Turns a round cleaning pad on a window and lets a fan draw air through it. 100,000 a year, wet. Millimetres, z from the glass.
- Shaft from above: Ø8 with a 6 mm square from z 8 to 23, M3 thread in its lower end.
- Robot's base: underside at z 16, air port Ø42 on the shaft's axis.
- Silicone lip ring, free bore Ø47.9, foot 3.5 wide and 1.4 high. It turns with this part and wipes the base.
- Pad ring, pushed on from below at any angle: floor top at z 4.6, collar bore Ø120.5. It has 80 pointed teeth at radius 55 to 57.2, with 1.8 gaps.
- The pad ring's four hooks reach 1.1 inward from radius 60.25, with 55° ramps that start at z 11.5.
- Cloth spans the ring's bore below z 3, and must not block the air.
- Torque 1.75 N m; the pad presses up with 45 N.

It is a wide, shallow wheel with air holes, made as one ABS moulding. The plate is 2 mm thick with its top at z 13, and a skirt runs down to the pad ring's floor.

The hub rises through the port to z 22, which gives the square 14 mm of seat. A 2 mm floor under it takes the M3 screw.

Eight ribs carry the pad's 45 N from rim to hub and keep the cloth off the vents. Their outer ends are pointed and drop between the ring's teeth. Eight divides 80, so all of them engage at any angle. At 1.75 N m each carries about 4 N.

Eight vents of 8.8 mm lie between the ribs, inside the port's edge. Two low walls form a groove 4.2 mm wide that holds the lip ring.

A 1.3 mm bevel round the top edge gives the hooks a ramp to bear on. It keeps them low, clear of the base.

The part in build123d (millimetres):

```python
"""Disc."""

import math
from build123d import *

WALL = 2
RIB = 1.2
DRAFT = 1
CLEAR_R = 1.7
SHAFT_D = 7.97
SHAFT_FLATS = 6
SHAFT_Z = 8
PAD_T = 3
DISC_R, DISC_TOP, HUB_R, HUB_TOP, DISC_RIBS = 60, 13, 6.5, 22, 8
DISC_VENT_R, DISC_VENT_AT = 4.4, 15.8
SEAL_R = 24.5
SEAL_GROOVE = 4.2
SEAL_FOOT = 1.4
RING_T = 1.6
TOOTH_R = (55, 57.2)
TOOTH_RAMP = 60
DISC_BEVEL = 1.3
RING_FLOOR = PAD_T + RING_T
HOOK_RAMP = 55  # from the pull; each hook lets go at about 25 N


def lean(height, draft=DRAFT):
    return abs(height) * math.tan(math.radians(draft))


def turned(*profile):
    """A closed profile of (r, z) points, revolved about z."""
    return Solid.revolve(Face(Wire.make_polygon([(r, 0, z) for r, z in profile])), 360, Axis.Z)


def post(r, tip, root, draft=0.8):
    """A boss or core pin of radius r at its tip."""
    return turned((0, tip), (r, tip), (r + lean(tip - root, draft), root), (0, root))


def blade(x0, x1, width, tip, root, draft=0.7):
    """A straight drafted rib along x, of that width at its tip."""
    rings = [Wire.make_polygon([(x0 - g, -width / 2 - g, z), (x1 + g, -width / 2 - g, z), (x1 + g, width / 2 + g, z), (x0 - g, width / 2 + g, z)])
             for z, g in ((tip, 0), (root, lean(tip - root, draft)))]
    return Solid.make_loft(rings, ruled=True)


def groove(r0, r1, mouth, floor):
    """A drafted ring, from r0 to r1 at z = mouth and narrower at z = floor; here it is a rib under the plate."""
    d = lean(mouth - floor)
    return turned((r0, mouth), (r1, mouth), (r1 - d, floor), (r0 + d, floor))


def square_seat(z0, z1, play):
    """A seat for the output shaft, with a lead-in at z0."""
    r, mouth = SHAFT_D / 2 + play, math.copysign(0.4, z1 - z0)
    flats = [(SHAFT_FLATS / 2 + play + 0.4, z0), (SHAFT_FLATS / 2 + play, z0 + mouth), (SHAFT_FLATS / 2 + play, z1)]
    slab = Solid.extrude(Face(Wire.make_polygon([(x, -6, z) for x, z in flats] + [(-x, -6, z) for x, z in flats[::-1]])), (0, 12, 0))
    return turned((0, z0), (r + 0.4, z0), (r, z0 + mouth), (r, z1), (0, z1)) & slab & Rot(0, 0, 90) * slab


def disc_rib():
    under, edge, half = DISC_TOP - WALL, RING_FLOOR + 0.6, RIB / 2
    flank = [(0.1, edge), (half, edge + (half - 0.1) * math.tan(math.radians(TOOTH_RAMP))), (half + 0.07, under)]
    section = Face(Wire.make_polygon([(TOOTH_R[0] - 1.5, y, z) for y, z in flank + [(-y, z) for y, z in flank[::-1]]]))
    return blade(HUB_R - 0.5, TOOTH_R[0] - 1.4, RIB, edge, under) + Solid.extrude(section, (DISC_R - TOOTH_R[0], 0, 0))


under = DISC_TOP - WALL
with BuildPart() as disc:
    add(post(DISC_R - lean(DISC_TOP - RING_FLOOR, 0.8), DISC_TOP, RING_FLOOR))
    chamfer(disc.edges().group_by(Axis.Z)[0], 0.3)
    rim = DISC_R - lean(DISC_TOP - DISC_BEVEL - RING_FLOOR, 0.8)  # the bevel keeps the ring's hooks low, clear of the base as the vacuum draws it down
    add(turned((rim - lean(DISC_BEVEL, HOOK_RAMP), DISC_TOP), (rim, DISC_TOP - DISC_BEVEL), (DISC_R, DISC_TOP - DISC_BEVEL), (DISC_R, DISC_TOP)), mode=Mode.SUBTRACT)
    add(post(DISC_R - WALL, under, RING_FLOOR, 1.5), mode=Mode.SUBTRACT)
    add(post(HUB_R, HUB_TOP, DISC_TOP))
    add(post(HUB_R, SHAFT_Z - WALL, under))
    with PolarLocations(0, DISC_RIBS):  # they keep the cloth off the vents; their outer ends are pointed, and drive the pad ring
        add(disc_rib())
    add(groove(SEAL_R + 0.9, SEAL_R + 0.9 + RIB, under, under - 3))
    top = DISC_TOP + SEAL_FOOT  # the seal's groove, with a lead-in on each side
    for r, s in ((SEAL_R, -1), (SEAL_R + SEAL_GROOVE, 1)):
        add(turned((r, DISC_TOP), (r + s * RIB, DISC_TOP), (r + s * RIB, top), (r + s * 0.3, top), (r, top - 0.3)))
    with PolarLocations(DISC_VENT_AT, DISC_RIBS, 180 / DISC_RIBS):
        add(post(DISC_VENT_R, under, DISC_TOP, 0), mode=Mode.SUBTRACT)
    add(square_seat(HUB_TOP, SHAFT_Z, 0.04), mode=Mode.SUBTRACT)
    add(post(CLEAR_R, SHAFT_Z - WALL, SHAFT_Z, 0), mode=Mode.SUBTRACT)

result = disc.part
```
